Spray hoses run under four arms of our drone, and each needs holding at two places. That makes eight holders per aircraft, or 2,400 a year.

The arm is a thin-walled 40 mm tube that must not be drilled. The hose is 8 mm outside and has to run 40 mm below the arm's axis, parallel to it, because the fold hinge between the two holders reaches 33.5 mm below the axis, at the end of its pivot screw. The holders can be slid on from the tube's end during assembly. They carry only the hose's weight and the flutter from the rotors' wash, but live in rain, sun and pesticide. Weight counts.

Since the tube can't be drilled, the holder grips round it. One moulding in PA6 has a 40 mm ring for the arm and an 8.4 mm eye for the hose, 40 mm below the ring's centre. Both have 2.5 mm walls, and the clip is only 7 mm wide, which is plenty for a hose's weight.

A slit of 2 mm runs from the ring down through the eye to the lower end. A single M3 screw 50 mm below the arm's axis, under the eye, therefore draws ring and eye shut together. Its jaws are 9 mm across, so a 14 mm screw reaches through them and a lock nut.

The outline is the same all along the arm's direction, so the mould parts at mid-width and needs no slides. The screw's 3.2 mm hole runs across that direction and is drilled afterwards in a jig.

The model, in OpenSCAD:

```openscad
// Hose clip. Drawn shut round the arm by one screw, with the hose in its eye;
// z runs along the arm, and y up from its axis, so HOSE_Z, CLIP_SCREW_Z and
// CLIP_END are heights along y.

$fn = 96;

TUBE_D = 40;
CLIP_W = 7;
CLIP_WALL = 2.5;
HOSE_D = 8;
HOSE_Z = -40;
CLIP_SCREW_Z = -50;
CLIP_END = -55;
CLIP_SLIT = 2;
CLIP_HOLE = 3.2;
eps = 0.01;

CLIP_JAW = CLIP_SLIT / 2 + 3.5;

module hose_clip_moulding() {
    linear_extrude(height = CLIP_W, center = true)
        difference() {
            union() {
                circle(d = TUBE_D + 2 * CLIP_WALL);
                translate([0, HOSE_Z])
                    circle(r = HOSE_D / 2 + 0.2 + CLIP_WALL);
                translate([-CLIP_JAW, CLIP_END])
                    square([2 * CLIP_JAW, -CLIP_END]);
            }
            circle(d = TUBE_D);
            translate([0, HOSE_Z])
                circle(r = HOSE_D / 2 + 0.2);
            translate([-CLIP_SLIT / 2, CLIP_END - eps])
                square([CLIP_SLIT, -CLIP_END + eps]);
        }
}

difference() {
    hose_clip_moulding();
    translate([0, CLIP_SCREW_Z, 0])
        rotate([0, 90, 0])
            cylinder(d = CLIP_HOLE, h = 2 * (CLIP_JAW + eps), center = true);
}
```
